Two small wheels pull a floor robot along, both fixed to one axle. Positions are from the axle's middle.

- Wheels: 1.55 mm bores with a 0.2 mm lead-in, inner faces at 10.65 each side, hubs ending at 14.75. The track must be right without a gauge.
- Pinion: 1.95 mm bore, from 3.5 to 7.6 on one side. It is pushed on over one end before the wheels, and that end must still grip its wheel afterwards.
- Bearings: open plastic slots 2.2 mm wide, between 7.8 and 9.2 on each side.
- Load: 3.4 N shared by the wheels; 40 mN m from the pinion, which one wheel may have to take alone.
- 200,000 a year, used on washed and dusty floors.

A plain 2 mm pin would drag the pinion's tight bore over the very surface that must hold a wheel, and nothing would stop the wheels. So both ends are reduced to 1.6 mm. The pinion passes them freely and grips only the 2 mm middle.

Each seat is 3.5 mm long and ends in a 45 degree cone that meets the wheel's lead-in. That sets the track. The overall length of 28.7 mm leaves the ends 0.4 mm inside the hubs.

The thin seat is the weakest section: its knurl leaves a 1.5 mm core, in which 40 mN m on one wheel gives 16 × 40 / (π × 1.5³) = 60 MPa, well within low-carbon steel. I cut the piece from cold-heading wire and extrude the ends down in the die, so no metal is turned away. Nickel plating keeps off rust, and 0.2 mm chamfers start the wheels.

Smooth seats would hold by friction alone. At a coefficient of 0.1, 40 mN m on one wheel takes 2 × 40 / (0.1 × π × 1.6² × 3.3) = 30 MPa of lasting pressure over the 3.3 mm behind the chamfer. Once the acetal has crept, a 0.05 mm squeeze keeps only about 15 MPa, which holds 20 mN m.

So the axle has straight knurls, rolled after heading and before plating, in one pass for each diameter. They are 1.7 mm across on both wheel seats, which still pass the pinion's 1.95 mm bore, and 2.1 mm across under the pinion, from 4 to 7 mm from the middle, clear of the bearing. The other side has the same knurl, so that either end can take the pinion.

The ridges bite 0.075 mm into the bores. On a wheel seat, 40 mN m is 40 / 0.8 = 50 N on 16 ridges 2.7 mm long. Their flanks bear on 16 × 0.075 × 2.7 = 3.24 mm², which makes 15 MPa, a quarter of acetal's yield stress. Under the pinion there are 20 ridges, 3 mm long and further out, which press less.

CAD program (build123d, mm):

```python
"""Drive axle, along z from one end at z = 0; the middle, from which the brief measures, is at z = 14.35."""

from build123d import *

SHAFT = 2
TYRE_W = 3.7
TRACK = 25
AXLE_L = TRACK + TYRE_W
AXLE_END = 1.6  # the wheels' seats, over whose knurls the pinion passes
KNURL = 0.05  # a knurl's ridges rise so far above its seat, and its grooves go as far below


def outline(*corners):
    """A closed sketch through corners (x, y) or (x, y, radius)."""
    with BuildSketch() as sketch:
        Polygon(*[corner[:2] for corner in corners], align=None)
        for x, y, *radius in corners:
            if radius:
                fillet(sketch.vertices().sort_by_distance((x, y, 0))[0], radius[0])
    return sketch.sketch


def turned(*corners, mode=Mode.ADD):
    """Revolves a profile of corners (r, z) or (r, z, radius) about z."""
    add(revolve(Plane.XZ * outline(*corners), Axis.Z, mode=Mode.PRIVATE), mode=mode)


def axle_profile():
    """The drive axle: a thinner seat for each wheel, which stops on the cone behind it."""
    r, end = SHAFT / 2, AXLE_END / 2
    half = [(0, 0), (end - 0.2, 0), (end, 0.2), (end, TYRE_W - r + end), (r, TYRE_W)]
    return half + [(u, AXLE_L - z) for u, z in half[::-1]]


def knurl(d, z0, z1):
    """A straight rolled knurl on a seat d across, with ten ridges for each millimetre of d."""
    crest, root = d / 2 + KNURL, d / 2 - KNURL
    turned((0, z0), (crest, z0), (crest, z1), (0, z1))
    section = outline((root, 0), (crest + 0.02, -0.15), (crest + 0.02, 0.15))
    groove = extrude(Pos(0, 0, z0) * section, z1 - z0, dir=(0, 0, 1), mode=Mode.PRIVATE)
    with PolarLocations(0, round(10 * d)):
        add(groove, mode=Mode.SUBTRACT)


with BuildPart() as axle:
    turned(*axle_profile())
    # Knurls under the wheels and the pinion, alike from both ends
    for d, near, far in ((AXLE_END, 0.5, 3.2), (SHAFT, AXLE_L / 2 - 7, AXLE_L / 2 - 4)):
        knurl(d, near, far)
        knurl(d, AXLE_L - far, AXLE_L - near)

result = axle.part
```
